Oil for the shot end of a die casting machine crosses the welded base in a rigid line. Distances are from its front end.
- Carries mineral oil at up to 80 L/min and up to 140 bar.
- Takes a hose adapter with a G1 male thread, 16 mm long, at each end. The rear end lies at 3,970 mm, inside the oil tank.
- Is welded oil-tight into walls at 60 to 80 mm and 3,010 to 3,030 mm.
- Passes two more walls through 44 mm holes without touching.
- Feeds a small hand valve through a weld-in socket, 24 mm in diameter, on top at 42 mm.
- Can't be reached for repair once the base is closed.
- 60 a year.

Since nobody can get at this line later, I want no joint between the walls it is welded into. It is one length of seamless S355 tube, 42 mm outside and 30 mm inside, threaded on the lathe.

The bore keeps the oil at 80 L/min / 707 mm², about 1.9 m/s. The outside passes the 44 mm holes with 1 mm all round. The 6 mm wall is there for the threads. A G1 thread cut inside leaves 4.4 mm, and at 140 bar that ring carries 14 x 33.25 / (2 x 4.4), about 53 MPa.

Each thread is 25 mm deep, which takes the adapter's 16 mm with room for run-out. The 24 mm hole for the socket starts 30 mm from the end, so it clears the thread by 5 mm. It goes through the upper wall only.

CAD program (build123d, mm):

```python
"""Pressure line. Its front end is z = 0, it runs back toward -z, and its top is at +Y."""

from build123d import *

CENTRE = ((0, 0),)
G14 = (13.16, 1.337)
G1 = (33.25, 2.309)
LINE_D = 42
LINE_BORE = 30
LINE_END = 1770
PRESSURE_START = -2200
LINE_BRANCH = 42
LINE_SOCKET = (G14[0], 24, 17)
ADD, CUT = Mode.ADD, Mode.SUBTRACT


def across(axis, a, b):
    """The sketch plane of a feature that runs from a to b along an axis. Its u and v are the other two axes, in the order x, y, z."""
    return {"X": Plane.YZ.offset(min(a, b)), "Y": Plane.XZ.offset(-max(a, b)), "Z": Plane.XY.offset(min(a, b))}[axis]


def boss(axis, d, a, b, places=CENTRE, mode=ADD):
    with Locations(*[across(axis, a, b).location * Pos(u, v) for u, v in places]):
        Cylinder(d / 2, abs(b - a), align=(Align.CENTER, Align.CENTER, Align.MIN), mode=mode)


def holes(axis, d, a, b, places=CENTRE):
    boss(axis, d, a, b, places, CUT)


def outline(plane, corners):
    """A sketch of corners (u, v) or (u, v, radius)."""
    with BuildSketch(plane) as section:
        Polygon(*[c[:2] for c in corners], align=None)
        for u, v, r in (c for c in corners if len(c) > 2):
            fillet(section.vertices().sort_by_distance((u, v, 0))[0], r)
    return section.sketch


def turned(corners, mode=ADD):
    """A profile of corners (r, z) or (r, z, radius), revolved about z."""
    revolve(outline(Plane.XZ, corners), Axis.Z, mode=mode)


def shaft(start, *steps, bore=0, edge=1, lead=0):
    """Steps (diameter, up to z) from start, with both ends chamfered; lead is the chamfer of the bore."""
    corners, z, r = [], start, bore / 2
    for d, end in steps:
        corners += [(d / 2, z), (d / 2, end)]
        z = end
    (r0, _), (r1, _) = corners[0], corners[-1]
    inside = [(r + lead, z), (r, z - lead), (r, start + lead), (r + lead, start)] if lead else [(r, z), (r, start)]
    turned([(r0 - edge, start), (r0, start + edge), *corners[1:-1], (r1, z - edge), (r1 - edge, z), *inside])


length = LINE_END - PRESSURE_START

with BuildPart() as line:
    shaft(-length, (LINE_D, 0), bore=LINE_BORE)
    holes("Z", G1[0], -25, 0)
    holes("Z", G1[0], -length, 25 - length)
    holes("Y", LINE_SOCKET[1], 0, LINE_D, [(0, -LINE_BRANCH)])  # for the hand valve's socket

result = line.part
```
